Six of these stand round a drone's fuel tank and hold the pads that centre it. Each is fixed to the end of the clamp at the root of an arm.

Take the arm's axis as datum, with sizes across and up. The clamp's end face is 52 mm wide and 40 high, centred on the axis, and has tapped M3 holes at 22.5 to each side, 11 above and 11 below. The arm's 30 mm tube comes out through the middle. The pad is a block 41.4 mm wide that reaches from 13 to 51.7 up, with 4 mm corners. It passes through this part from behind. The flange at its back, 52 mm wide and from 36 to 60 up, has its front face flush with the clamp's end face and takes two M3 screws at 22.5 to each side, 54.5 up.

The tank pushes outward with up to 35 N at 48 up. Mass counts, as the part flies. 600 a year.

Everything lies in one plane, so a flat frame will do, cut by laser from 3 mm 7075 and anodised. Two uprights, 4 mm wide and 42 apart, straddle tube and pad block. A 5 mm crossbar at 54.5 mm up joins them.

Bars this narrow can't hold a 3.4 mm hole, so each screw has a round ear of 4 mm radius. The ears reach a little into the window, where the pad's rounded corners leave room. The crossbar and the ears at 11 mm up run out to 30 mm from the centre.

The push bends both uprights just above the ears at 15 mm: 35 N x 33 mm over 2 x 6 mm³ is 96 MPa. 7075 yields near 500 MPa, so the thin bars have ample reserve even if one bracket takes most of the tank's load.

The part in build123d (millimetres):

```python
"""Tank bracket. A light frame that straddles an arm's root and holds the pad that centres the tank.

It is drawn lying flat, with the arm's axis at the origin: x is across, y is up and z points outward from the clamp's face. In the names below, Y stands for across and Z for up.
"""

from build123d import *

CLEAR = {2.2: 2.5, 2.5: 2.9, 3: 3.4, 4: 4.5, 5: 5.5, 6: 6.6}  # clearance holes
BRACKET_T, BRACKET_BAR, BRACKET_Z, BRACKET_WINDOW, BRACKET_HORN_Y, BRACKET_EAR = 3, 4, (-22, 65), (42, 52), 30, 4  # the bars cross at the top corners
BRACKET_SCREW_Y, BRACKET_SCREW_Z, PAD_SCREW_Z = 22.5, 11, 54.5
CUT = Mode.SUBTRACT


def holes(points, d):
    """Round holes in the sketch in hand."""
    with Locations(*points):
        Circle(d / 2, mode=CUT)


BRACKET_SCREWS = [(s * BRACKET_SCREW_Y, z) for z in (-BRACKET_SCREW_Z, BRACKET_SCREW_Z) for s in (-1, 1)]
PAD_SCREWS = [(s * BRACKET_SCREW_Y, PAD_SCREW_Z) for s in (-1, 1)]

(width, lintel), (foot, top) = BRACKET_WINDOW, BRACKET_Z
with BuildPart() as bracket:
    with BuildSketch():
        with Locations(((width + BRACKET_BAR) / 2, (foot + top) / 2)):
            SlotOverall(top - foot, BRACKET_BAR, rotation=90)
        with Locations((BRACKET_SCREW_Y, -BRACKET_SCREW_Z)):
            Circle(BRACKET_EAR)
        SlotCenterPoint(((BRACKET_SCREW_Y + BRACKET_HORN_Y - BRACKET_EAR) / 2, BRACKET_SCREW_Z), (BRACKET_SCREW_Y, BRACKET_SCREW_Z), 2 * BRACKET_EAR)
        mirror(about=Plane.YZ)
        with Locations((0, PAD_SCREW_Z)):
            SlotOverall(2 * BRACKET_HORN_Y, 2 * (PAD_SCREW_Z - lintel))
        with Locations(*PAD_SCREWS):
            Circle(BRACKET_EAR)
        holes(BRACKET_SCREWS + PAD_SCREWS, CLEAR[3])
    extrude(amount=BRACKET_T)

result = bracket.part
```
